Datum: hinge pin at x = 0, x outward along the arm; the tube's axis is y = z = 0.
- Joins a drone's outer arm tube to its fold, which swings 117.5° about a vertical pin.
- Tube: 29.9 mm outside, end at x = 3, joined for good. Leads in an 11.5 mm braid run through it.
- Pin: 6 mm, at y = 29, between lugs 36.6 mm apart, with a 1.6 mm washer on each side.
- Open, the leaf lies in a half-round tongue on the −y side, of 34.1 mm bore, reaching x = 33. The tongue's outside tapers from 41 mm diameter at x = 12.5 to 38.6 mm at x = 31.7.
- A collar closes on that taper and pulls on an M38 × 2 male thread from x = 38.5 to 59.5. When it first meets the taper, its own thread begins at x = 38.5; from there it needs up to 5 mm of travel toward the pin, to tighten and to take up wear.
- Load: 117 N upward at x = 382, so 45 N·m at the pin.
- Outdoors; 3,000 a year.

Sleeve, knuckle and ribs in one piece, 3,000 times a year, point to moulding in glass-filled nylon. The bore and the M38 × 2 thread are cut afterwards, so they run true to each other.

The bore is 30.1 mm, which leaves a 0.1 mm glue line along 56 mm of tube. Two 4.1 mm holes at x = 11 take rivets as a second hold. About 2.7 mm of wall remains under the thread. A flared 26.5 mm throat keeps the tube's edge away from the leads.

The 34 mm sleeve fits the tongue. On the other side three half rings continue the tongue's taper, so the collar grips all round. Their ends meet the tongue's edges and stop the arm from twisting.

With a plain land of 38 mm diameter between tongue and thread, the collar couldn't tighten: the land would block its thread, whose crests lie at 35.8 mm. So the sleeve is moulded with a 35 mm neck from x = 33.5 to 38.5. That gives the collar its 5 mm of travel and leaves 2.45 mm of wall.

The knuckle is 33.2 mm long, which leaves 0.2 mm of play with both washers. Ribs tie it to the sleeve, since a solid block would sink in the mould.

The model, in build123d:

```python
"""Hinge leaf. Sleeve and knuckle; its half rings complete the tongue's wedge. The M38 x 2 thread is cut after moulding."""

import math
from build123d import *

FOLD_R = 320
DRAFT, FINE_DRAFT, LEAD_IN = 1, 0.6, 0.5
OUTER_D = 30
TUBE_PLAY = 0.1
OUTER_GROUND = OUTER_D - TUBE_PLAY
OUTER_FROM = 323
PIN_Y = 29
PIN_D = 6
SLEEVE_D = 41
LUG_OUT = 23
LUG_R = 7.5
THREAD_D = 38
THREAD_FROM = 38.5
NECK_D = 35  # the collar's thread, 35.8 at its crests, passes over it as the collar tightens
TONGUE_TO = 33
WEDGE_D = 38.6
LEAF_D, LEAF_TO, KNUCKLE_H, WEB_TO, WEB = 34, 59.5, 16.6, 12.5, 3
LEAF_BORE, LEAF_THROAT, LEAF_FLARE = OUTER_GROUND + 0.2, 26.5, 2  # a glue line of 0.1 on primed faces, and a flared mouth for the leads
RIVET_X = 11
RIVET_D = 4
RIVET_ANGLE = 65
HALF_RINGS = (17.5, 23, 28.5)
HALF_RING_ARC = 179.6  # their ends meet the tongue's edges, so that it can't twist in the collar
KNUCKLE_RIB_H, HEEL_RIB_T, HEEL_RIB_H, TIE_RIB_Y = 11.5, 4, 14.5, 26  # the ribs that box the knuckle to its sleeve
WEDGE_TO = TONGUE_TO - 1.3
UP = (Align.CENTER, Align.CENTER, Align.MIN)
X, Y, Z = Vector(1, 0, 0), Vector(0, 1, 0), Vector(0, 0, 1)
CUT = Mode.SUBTRACT


def slope(degrees):
    return math.tan(math.radians(degrees))


def at(point, way=Z):
    """A place at point whose Z looks along way."""
    return Plane(Vector(point), z_dir=way).location


def outline(plane, points):
    with BuildSketch(plane) as sketch:
        Polygon(*points, align=None)
    return sketch.sketch


def peg(start, way, d, length, draft=0, mode=Mode.ADD):
    """A round boss or hole from start along way; draft narrows it."""
    with Locations(at(start, way)):
        if draft:
            Cone(d / 2, d / 2 - length * slope(draft), length, align=UP, mode=mode)
        else:
            Cylinder(d / 2, length, align=UP, mode=mode)


def lead_in(start, way, d, size=LEAD_IN):
    peg(start, way, d + 2 * size, size + 0.2, 45, CUT)


def turned_along(points, arc=360, mode=Mode.ADD, start=0):
    """Revolves (x, radius) about X, beginning start degrees round from +Y."""
    revolve(outline(Plane.XY.rotated((start, 0, 0)), points), Axis.X, arc, mode=mode)


def rib(plane, a, b, top, height, draft=FINE_DRAFT):
    """A drafted rib that stands on plane from a to b, and is top thick at its crest."""
    a, b = Vector(a), Vector(b)
    side = (b - a).normalized().cross(Z) * (top / 2 + height * slope(draft))
    extrude(outline(plane, [tuple(p)[:2] for p in (a + side, b + side, b - side, a - side)]), height, taper=draft)


RIVET_WAYS = [Y.rotate(Axis.X, side * RIVET_ANGLE) for side in (1, -1)]


def wedge(x):
    """Radius of the taper that the collar's skirt closes on."""
    return (SLEEVE_D + (WEDGE_D - SLEEVE_D) * (x - WEB_TO) / (WEDGE_TO - WEB_TO)) / 2


moulded = False

r, big, seat = LEAF_D / 2, THREAD_D / 2, OUTER_FROM - FOLD_R
top, heel = PIN_Y + LUG_R, 1.2 + HEEL_RIB_T / 2
with BuildPart() as leaf:
    turned_along([(0.2, 0), (0.6, r - 0.6), (1.2, r - 0.1), (TONGUE_TO + 0.5, r), (TONGUE_TO + 1, NECK_D / 2),
                  (THREAD_FROM, NECK_D / 2), (THREAD_FROM + 1, big), (LEAF_TO - 1, big), (LEAF_TO, big - 1), (LEAF_TO, 0)], start=180)
    for x in HALF_RINGS:
        turned_along([(x - 0.4, r - 1), (x, wedge(x)), (x + WEB, wedge(x + WEB)), (x + WEB + 0.4, r - 1)], HALF_RING_ARC, start=-HALF_RING_ARC / 2)
    with BuildSketch():
        Polygon((0.8, r - 4), (WEB_TO, r - 4), (WEB_TO, top), (0, top), (0, PIN_Y), (0.8, PIN_Y - LUG_R), align=None)
        with Locations((0, PIN_Y)):
            Circle(LUG_R)
    extrude(amount=1.5, both=True)
    for side in (-1, 1):
        level = Plane((0, 0, side * 1.5), x_dir=X, z_dir=Z * side)
        peg((0, PIN_Y, side * 1.5), Z * side, 2 * LUG_R - 0.1, KNUCKLE_H - 1.5, DRAFT)
        for a, b in (((0.5, top - 1.8), (WEB_TO - 0.3, top - 1.8)), ((WEB_TO - 1.8, top - 1), (WEB_TO - 1.8, 8)), ((heel, TIE_RIB_Y), (WEB_TO - 1, TIE_RIB_Y))):
            rib(level, (a[0], side * a[1]), (b[0], side * b[1]), WEB, KNUCKLE_RIB_H, DRAFT)
        rib(level, (heel, side * (PIN_Y - 4)), (heel, side * 4), HEEL_RIB_T, HEEL_RIB_H, DRAFT)
    peg((LEAF_TO, 0, 0), -X, OUTER_D - 0.4, LEAF_TO - seat - 0.4, FINE_DRAFT, CUT)
    peg((seat + 1, 0, 0), -X, 26, seat + 2, 2, CUT)
    for side in (-1, 1):
        peg((0, PIN_Y, side * KNUCKLE_H), -Z * side, PIN_D - 0.2, KNUCKLE_H, FINE_DRAFT, CUT)
    if not moulded:
        peg((seat, 0, 0), X, LEAF_BORE, LEAF_TO, mode=CUT)
        lead_in((LEAF_TO, 0, 0), -X, LEAF_BORE)
        peg((0, 0, 0), X, LEAF_THROAT, seat, mode=CUT)
        lead_in((0, 0, 0), X, LEAF_THROAT, LEAF_FLARE)
        peg((0, PIN_Y, LUG_OUT), -Z, PIN_D + 0.1, 2 * LUG_OUT, mode=CUT)
        for way in RIVET_WAYS:
            peg((RIVET_X, 0, 0), way, RIVET_D + 0.1, r + 1, mode=CUT)

result = leaf.part
```
